- Supports a stacker's plastic hood from below and holds the battery isolator.
- Datum: the bulkhead's front face, on the centre line, at the height of four M8 threads at y = ±100 and ±320. The bulkhead ends 18 mm above them.
- The hood's top falls 6° toward the nose. It rests on three posts, 45 mm long with M6 studs. Their feet are 150 mm ahead and 34 mm up at y = ±320, and 66 mm ahead and 43 mm up at y = 320.
- The isolator's axis is 140 mm ahead at y = 0, square to the hood. It has two M6 screws 96 mm apart across the truck, and two 14 mm studs, 40 mm apart across the truck, that point down to heavy cables.
- A person may lean on the hood with 500 N.
- 150 trucks a year.

All the fixing points lie in two planes, the bulkhead and a surface parallel to the hood. One sheet with one bend covers both. It is laser-cut from 6 mm S235 and 680 mm wide, to reach the outer posts.

The upright flange has four 9 mm holes for the bulkhead screws. The top falls 6° like the hood, so all three posts are the same length and the isolator's knob stands square to the surface.

Six millimetres gives the M6 threads enough depth without nuts. It also carries a leaning person: 500 N at 150 mm is 75 N m, and if only 200 mm of the width works, 75,000/(200 × 6²/6) = 63 MPa.

A 28 x 64 mm slot under the isolator lets its studs through to the cables below.

CAD program (FreeCAD, mm):

```python
"""Shelf. Carries the hood's posts and the isolator.

The brief's datum is at (-415, 0, 812) here; the nose lies toward -x, and z is the height above the ground.
"""

import math
import FreeCAD as App
import Part
from FreeCAD import Vector

BULKHEAD_X = -415
HOOD_BACK = -464
HOOD_TOP = 905
HOOD_SLOPE = 6
HOOD_WALL = 3
HOOD_SCREW_X = -570
HOOD_SCREW_Y = 320
ISOLATOR_X = -560
HOOD_SCREWS = [(HOOD_SCREW_X, -HOOD_SCREW_Y), (HOOD_SCREW_X, HOOD_SCREW_Y), (-486, HOOD_SCREW_Y)]
SHELF_T, SHELF_HALF, SHELF_SCREW_Y, SHELF_SCREW_Z, HOOD_POST, ISOLATOR_PITCH = 6, 340, (-320, -100, 100), 812, 45, 96
Y = Vector(0, 1, 0)
SIDES = (-1, 1)
CLEAR = {3: 3.4, 4: 4.5, 5: 5.5, 6: 6.6, 8: 9, 10: 11, 12: 13.5, 16: 17.5}


def sin(angle):
    return math.sin(math.radians(angle))


def cos(angle):
    return math.cos(math.radians(angle))


def tan(angle):
    return math.tan(math.radians(angle))


def hood_top(x):
    return HOOD_TOP + (x - HOOD_BACK) * tan(HOOD_SLOPE)


def on_hood_top(x, y, below=0):
    normal = Vector(-sin(HOOD_SLOPE), 0, cos(HOOD_SLOPE))
    return App.Placement(Vector(x, y, hood_top(x)) - normal * below, App.Rotation(Y, -HOOD_SLOPE))


SHELF_SCREWS = [(y, SHELF_SCREW_Z) for y in SHELF_SCREW_Y] + [(-SHELF_SCREW_Y[0], SHELF_SCREW_Z)]


def on_shelf(x, y):
    """The shelf's top, under this place of the hood's top."""
    return on_hood_top(x, y, HOOD_WALL + HOOD_POST)


# The bent sheet's section, drawn at one side; the inside radius is SHELF_T
tip = on_shelf(HOOD_SCREW_X - 25, SHELF_HALF).Base
inner, outer = SHELF_T, 2 * SHELF_T
bend_x = BULKHEAD_X - outer
bend = Vector(bend_x, SHELF_HALF, tip.z + (bend_x - tip.x) * tan(HOOD_SLOPE) - outer / cos(HOOD_SLOPE))


def on_bend(radius, angle):
    return bend + Vector(radius * cos(angle), 0, radius * sin(angle))


turn = 90 + HOOD_SLOPE
foot_out = Vector(BULKHEAD_X, SHELF_HALF, SHELF_SCREW_Z - 16)
foot_in = foot_out - Vector(SHELF_T, 0, 0)
tip_in = tip - Vector(cos(turn), 0, sin(turn)) * SHELF_T
section = Part.Wire([
    Part.LineSegment(foot_out, on_bend(outer, 0)).toShape(),
    Part.Arc(on_bend(outer, 0), on_bend(outer, turn / 2), on_bend(outer, turn)).toShape(),
    Part.LineSegment(on_bend(outer, turn), tip).toShape(),
    Part.LineSegment(tip, tip_in).toShape(),
    Part.LineSegment(tip_in, on_bend(inner, turn)).toShape(),
    Part.Arc(on_bend(inner, turn), on_bend(inner, turn / 2), on_bend(inner, 0)).toShape(),
    Part.LineSegment(on_bend(inner, 0), foot_in).toShape(),
    Part.LineSegment(foot_in, foot_out).toShape(),
])
shelf = Part.Face(section).extrude(Vector(0, -2 * SHELF_HALF, 0))

# The cutters run 1 mm past the sheet on both sides
depth = SHELF_T + 2
cutters = [Part.makeCylinder(CLEAR[8] / 2, depth, Vector(BULKHEAD_X + 1, y, z), Vector(-1, 0, 0)) for y, z in SHELF_SCREWS]
for x, y in HOOD_SCREWS + [(ISOLATOR_X, side * ISOLATOR_PITCH / 2) for side in SIDES]:
    hole = Part.makeCylinder(3, depth, Vector(0, 0, -SHELF_T - 1))
    cutters.append(hole.transformed(on_shelf(x, y).toMatrix()))
window = Part.makeBox(28, 64, depth, Vector(-14, -32, -SHELF_T - 1))  # for the isolator's studs
window = window.makeFillet(6, [e for e in window.Edges if e.BoundBox.ZLength > 1])
cutters.append(window.transformed(on_shelf(ISOLATOR_X, 0).toMatrix()))

result = shelf.cut(cutters)
Part.show(result)
```
